A work platform is locked to a truck's forks by a pin behind each fork heel. This piece holds the handle end of the pin and must stop it backing out.

- Datum: x rearward from the rear edge of the fork pocket, heights from the tray's underside.
- It fixes to the outside of the pocket's upright wall, which is 180 mm long and reaches 70 mm down. The pocket's 4 mm flange runs out under the tray, with a 4 mm radius in the corner. The tray ends at x = 10.
- The fork shank starts at x = 30 and is 35 to 45 mm thick.
- The pin is 12 mm thick. A peg on it, 25 mm long and 4 mm thick, reaches 18 mm from the pin's axis. It is level while the pin goes in and hangs down once home.
- A plain lug across the fork has 14 mm holes at x = 75 and 115, 26 mm down.
- Load: 180 N rearward from the pin.
- Two per platform, 2,000 a year.

The pin must pass with its peg level and be trapped with the peg down. A level slot through the pin holes does this with no moving part.

The lug is laser cut from 4 mm S355, 200 × 50 mm, and overlaps the pocket wall by 60 mm for welding. Its two 14 mm holes match the plain lug and give the pin 2 mm of play. The near hole suits a 35 mm shank, the far one a 45 mm shank.

One slot, 82 × 6 mm, serves both holes. It clears the 4 mm peg by 2 mm and reaches 21 mm beyond each hole's centre, 3 mm more than the peg. A 4 mm web closes its end, one thickness, which the laser can cut cleanly.

A notch, 70 × 7 mm, in the top edge clears the pocket's flange and its bend. At the hole 36 × 4 mm of steel remains, so 180 N is a light load.

The model, in CadQuery:

```python
"""Keyhole lug.

x runs rearward from the lug's rear end, which is at the brief's x = 140.
y runs up from the holes' centre line, 26 mm below the tray's underside.
"""

import cadquery as cq

PLATE = 4
LUG_L = 200
LUG_H = 50
LUG_NOTCH = (70, 7)  # clears the tray and the pocket's flange
LUG_HOLE, LUG_HOLES = 14, (-25, -65)
KEY_W, KEY_REACH = 6, 21


def make_plain_lug():
    notch = cq.Workplane("XY", origin=(-LUG_L, LUG_H / 2 - LUG_NOTCH[1], 0)).box(
        *LUG_NOTCH, PLATE, centered=(False, False, True)
    )
    return (
        cq.Workplane("XY", origin=(-LUG_L, 0, 0))
        .box(LUG_L, LUG_H, PLATE, centered=(False, True, True))
        .cut(notch)
        .edges("|Z")
        .fillet(PLATE / 2)
        .faces(">Z")
        .workplane(origin=(0, 0, 0))
        .pushPoints([(x, 0) for x in LUG_HOLES])
        .hole(LUG_HOLE)
    )


keyway = (
    cq.Workplane("XY")
    .center(sum(LUG_HOLES) / 2, 0)
    .slot2D(LUG_HOLES[0] - LUG_HOLES[1] + 2 * KEY_REACH, KEY_W)
    .extrude(PLATE, both=True)
)

result = make_plain_lug().cut(keyway)
```
